In an exoskeleton's shoulder, a hydraulic cylinder turns a steel shaft that raises the arm. Design the lever between them.

Datum: the shaft's axis is x; x = 0 is the cylinder's plane.

- Shaft: 25.02 mm in diameter, with two 8 mm cross holes along y at x = ±20.5 for hardened pins.
- The shim packs beside the shaft's bearings leave 57.8 mm along x, centred. The lever fills it and passes on the bearings' axial force.
- Cylinder rod eye: 20 mm wide, 10 mm pin, outer radius 11.5 mm. The pin's centre is at y = 5.5, z = −44.7.
- Behind the eye the rod carries an 18 mm round load cell. With the arm fully raised, the rod's centre line passes 26 mm from the shaft's axis, on the +y side.
- Force: 10.2 kN push, 7.8 kN pull, reversing.
- Ten a year; mass counts.

At 45 mm radius the push makes 457 N·m, which has to reach the shaft without slip. Two 8 mm cross pins share it over four shear planes: 457 / (4 × 0.0125) = 9.1 kN each, or 182 MPa. That suits hardened pins. The lever itself can be 7075, milled, since the hub's 10 mm wall sees about 114 MPa under each pin.

The hub is a 45 mm square with rounded corners. Its round ends, 31 mm across, touch only the shims. Two cheeks, each 9.5 mm thick, hold the clevis pin on both sides of a 21 mm slot.

With the arm raised, the load cell's surface comes within 17 mm of the axis, inside the hub's 22.5 mm. So the slot also cuts the hub away on the +y side, and the remaining side ties the two ends together. The cross-pin holes are reamed together with the shaft's, so that all four planes carry.

The part in CadQuery (millimetres):

```python
"""Shoulder lever."""

import math
import cadquery as cq


def sin(degrees):
    return math.sin(math.radians(degrees))


def cos(degrees):
    return math.cos(math.radians(degrees))


MAIN_BORE, MAIN_WIDTH, MAIN_COLLAR, MAIN_SHIELD, MAIN_SHIMS = 25, 15, 31, 0.3, 0.5
LEAD = 0.4
PLAY = 0.04
GRIP = 0.02
EYE_R = 12
PIN = 10
CLEVIS_GAP = 10.5
CLEVIS_HALF = 20
LEVER = 45
SHAFT_CLOCK, SHOULDER_LEVER_ANGLE = 45, 38  # from the hanging arm: this part's -z axis, and the lever
SHOULDER_PIN = (LEVER * sin(SHAFT_CLOCK - SHOULDER_LEVER_ANGLE), -LEVER * cos(SHAFT_CLOCK - SHOULDER_LEVER_ANGLE))
RIB, RIB_X, RAM_X = 14, (52, 132), 92
SHAFT_END = RIB_X[0] - RIB / 2
RIB_SEAT = 12
SHAFT_SEAT = RIB_X[1] - RIB / 2 + RIB_SEAT - MAIN_SHIELD - SHAFT_END
LEVER_HALF = SHAFT_END + SHAFT_SEAT - MAIN_WIDTH - MAIN_SHIELD - MAIN_SHIMS - RAM_X
CROSS_PIN = 8
CROSS_PIN_X = 20.5
LEVER_HUB = 22.5


def make_shoulder_lever():
    """Pinned on the shaft between its bearings; the cross pins lie along y."""
    half = LEVER_HALF
    collar = cq.Workplane("YZ").circle(MAIN_COLLAR / 2).extrude(half, both=True)
    hub = cq.Workplane("XY").box(2 * (half - 1), 2 * LEVER_HUB, 2 * LEVER_HUB).edges("|X").fillet(12)
    lever = (
        cq.Workplane("YZ")
        .polyline([(-10.5, -10.5), SHOULDER_PIN, (10.5, -10.5)])
        .close()
        .offset2D(EYE_R)
        .extrude(CLEVIS_HALF, both=True)
    )
    gap = (
        cq.Workplane("YZ")
        .polyline([(-4, 40), (-4, -28), (-40, -28), (-40, -70), (40, -70), (40, 40)])
        .close()
        .extrude(CLEVIS_GAP, both=True)
    )
    bore = cq.Workplane("YZ").circle((MAIN_BORE + GRIP + PLAY) / 2).extrude(half, both=True)
    pin = cq.Workplane("YZ").center(*SHOULDER_PIN).circle(PIN / 2).extrude(CLEVIS_HALF, both=True)
    cross_pins = (
        cq.Workplane("XZ")
        .pushPoints([(s * CROSS_PIN_X, 0) for s in (-1, 1)])
        .circle((CROSS_PIN - GRIP) / 2)
        .extrude(LEVER_HUB, both=True)
    )

    body = collar.union(hub).union(lever).cut(gap).cut(bore).cut(pin)
    body = body.faces(">X").edges(cq.selectors.RadiusNthSelector(0)).chamfer(LEAD)
    body = body.edges(cq.selectors.NearestToPointSelector((CLEVIS_HALF, *SHOULDER_PIN))).chamfer(LEAD)
    return body.cut(cross_pins)


result = make_shoulder_lever()
```
